One lifting point for all the large assemblies of a rock breaker.

- Eight stand on the upper edges of side plates 25 thick, on boom and dipper. Two stand on the base's 12 mm deck, and one on the 12 mm plate at the top of the power unit's frame.
- Takes a shackle with a pin of up to 38 and a jaw of 50.
- Worst load: the power unit hanging from a single eye, about 1.3 t dry. Allow for a sling that pulls 45° out of the eye's plane.
- Stays on the machine for life, in dust and water, where hands and hoses touch it.
- 660 a year.

With 660 a year going to three kinds of seat, one shape for all saves sorting. The narrowest seat decides the thickness: 25 mm, flush with the side plates of boom and dipper. It also fits the shackle's jaw.

The eye is S355, so it welds to the structure, and is cut by laser with its hole. Tumbling takes off the sharp edges before painting.

- The 44 hole passes the 38 pin with play.
- The rim is 20 wide: 12.8 kN / (2 × 20 × 25) = 13 MPa.
- The hole stands 55 above the seat, which leaves room for the shackle.
- The foot is 110 long. A sling at 45° across the plate bends it with 9 kN × 55 mm, or 43 MPa.

The thickness comes from the seat, so strength is ample.

The part in CadQuery (millimetres):

```python
"""Lifting eye."""

from math import asin, atan2, cos, hypot, pi, sin
import cadquery as cq

PLATE = 25
LIFTING_EYE_W, LIFTING_EYE_H, LIFTING_EYE_R, LIFTING_HOLE = 110, 55, 42, 44

# where the straight flanks run tangent into the round end
half = LIFTING_EYE_W / 2
angle = pi / 2 - atan2(LIFTING_EYE_H, half) - asin(LIFTING_EYE_R / hypot(half, LIFTING_EYE_H))
tangent_x = LIFTING_EYE_R * cos(angle)
tangent_y = LIFTING_EYE_H + LIFTING_EYE_R * sin(angle)

result = (
    cq.Workplane("XY")
    .moveTo(-half, 0)
    .lineTo(half, 0)
    .lineTo(tangent_x, tangent_y)
    .threePointArc((0, LIFTING_EYE_H + LIFTING_EYE_R), (-tangent_x, tangent_y))
    .close()
    .extrude(PLATE)
    .faces(">Z")
    .workplane(origin=(0, LIFTING_EYE_H, PLATE))
    .hole(LIFTING_HOLE)
)
```
